The fixed half of a small outrunner motor stands on a drone's arm and holds both the stator and the rotor's bearings. Heights are from the arm's top face. Four M3 screws rise 4 mm into the base, one pair on 16 mm and one on 19 mm, crossing at 45° to the arm. The stator has a 10 mm bore and sits from 7 to 12 mm. Two 3 × 8 × 3 mm bearings carry the shaft, the lower one starting at 2 mm and the upper ending at 12.5 mm. A 4.5 mm clip slides onto the shaft from the side below them. The rotor, 27.9 mm across, comes down to 6 mm. Three 1.8 mm leads leave toward the craft's centre, and the coils need cooling air. The rotor lifts with 10 N and the stator takes 0.116 N m; 8,000 a year.

Both bearing seats and the stator's tube must share one axis, so the base is turned from 6061-T6 bar. Windows and threads are then milled.

The tube is 9.96 mm outside, which leaves a thin film for glue, and an 11.2 mm shoulder sets the stator's height. Glue shear is only 0.116 N m over 5 mm radius and 157 mm², or 0.15 MPa. The bearings press into 7.99 mm seats from both ends. The 7 mm bore between them leaves 0.5 mm ledges, and the lower one takes the 10 N lift.

The 3.5 mm floor gives seven turns of M3 thread, and a 10.4 mm recess beneath leaves room to slide the clip on. Four windows let air in, and a 6.4 mm exit passes the leads side by side. All stop at 4.5 mm, so the rim above stays whole. It ends at 5.6 mm, 0.4 mm under the rotor.

The part in CadQuery (millimetres):

```python
"""Motor base. A cup with four cooling windows and a lead exit toward -X; its tube carries the stator outside and the bearings inside."""

import math
import cadquery as cq

FOOT_SHORT, FOOT_LONG = 16, 19  # standard 16 x 19 motor foot
MOTOR_D = 27.9
FOOT_D, FLOOR_T, RIM_Z, BASE_H, CUP_D = 25.5, 3.5, 4.5, 5.6, 25.5
BASE_WINDOW_R, BASE_WINDOW_W = 11.7, 15
LEAD_EXIT_W, LEAD_EXIT_R = 6.4, 7
TUBE_D, TUBE_H, TUBE_SHOULDER_D, TUBE_BORE = 9.96, 12.5, 11.2, 7
BEARING_D = 8
BEARING_W = 3
BEARING_SEAT = BEARING_D - 0.01  # N7
BEARING_Z = (2, TUBE_H - BEARING_W)
STATOR_Z = 7
CUTTER_R = 1.7  # inside corners of the milled windows
CLIP_RECESS = 10.4
LEAD_IN = 0.3


def turned(points):
    """A round piece, from the (radius, height) points of its half section."""
    return cq.Workplane("XZ").polyline(points).close().revolve(360, (0, 0), (0, 1))


def foot_holes():
    """The four M3 threads of a motor's foot, with the arm along X."""
    spans = (FOOT_LONG, FOOT_SHORT) * 2
    return [(span / 2 * math.cos(math.radians(45 + 90 * k)), span / 2 * math.sin(math.radians(45 + 90 * k))) for k, span in enumerate(spans)]


seat, bore, tube, outer = BEARING_SEAT / 2, TUBE_BORE / 2, TUBE_D / 2, MOTOR_D / 2
mouth, low, high = BEARING_Z[0], BEARING_Z[0] + BEARING_W, BEARING_Z[1]

base = turned([(CLIP_RECESS / 2, 0), (FOOT_D / 2, 0), (outer, outer - FOOT_D / 2), (outer, BASE_H), (CUP_D / 2, BASE_H),
               (CUP_D / 2, FLOOR_T), (TUBE_SHOULDER_D / 2, FLOOR_T), (TUBE_SHOULDER_D / 2, STATOR_Z), (tube, STATOR_Z),
               (tube, TUBE_H - LEAD_IN), (tube - LEAD_IN, TUBE_H), (seat + LEAD_IN, TUBE_H), (seat, TUBE_H - LEAD_IN),
               (seat, high), (bore, high), (bore, low), (seat, low), (seat, mouth + LEAD_IN), (seat + LEAD_IN, mouth),
               (CLIP_RECESS / 2, mouth)])

window = (
    cq.Workplane("XY")
    .box(outer, BASE_WINDOW_W, RIM_Z, centered=(False, True, False))
    .edges("|Z").fillet(CUTTER_R)
    .translate((BASE_WINDOW_R, 0, 0))
)
for k in range(4):
    base = base.cut(window.rotate((0, 0, 0), (0, 0, 1), 45 + 90 * k))

lead_exit = (
    cq.Workplane("XY")
    .box(outer, LEAD_EXIT_W, RIM_Z, centered=(True, True, False))
    .edges("|Z").fillet(CUTTER_R)
    .translate((-LEAD_EXIT_R - outer / 2, 0, 0))
)
base = base.cut(lead_exit)

base = base.cut(cq.Workplane("XY").pushPoints(foot_holes()).circle(1.5).extrude(FLOOR_T))

result = base
```
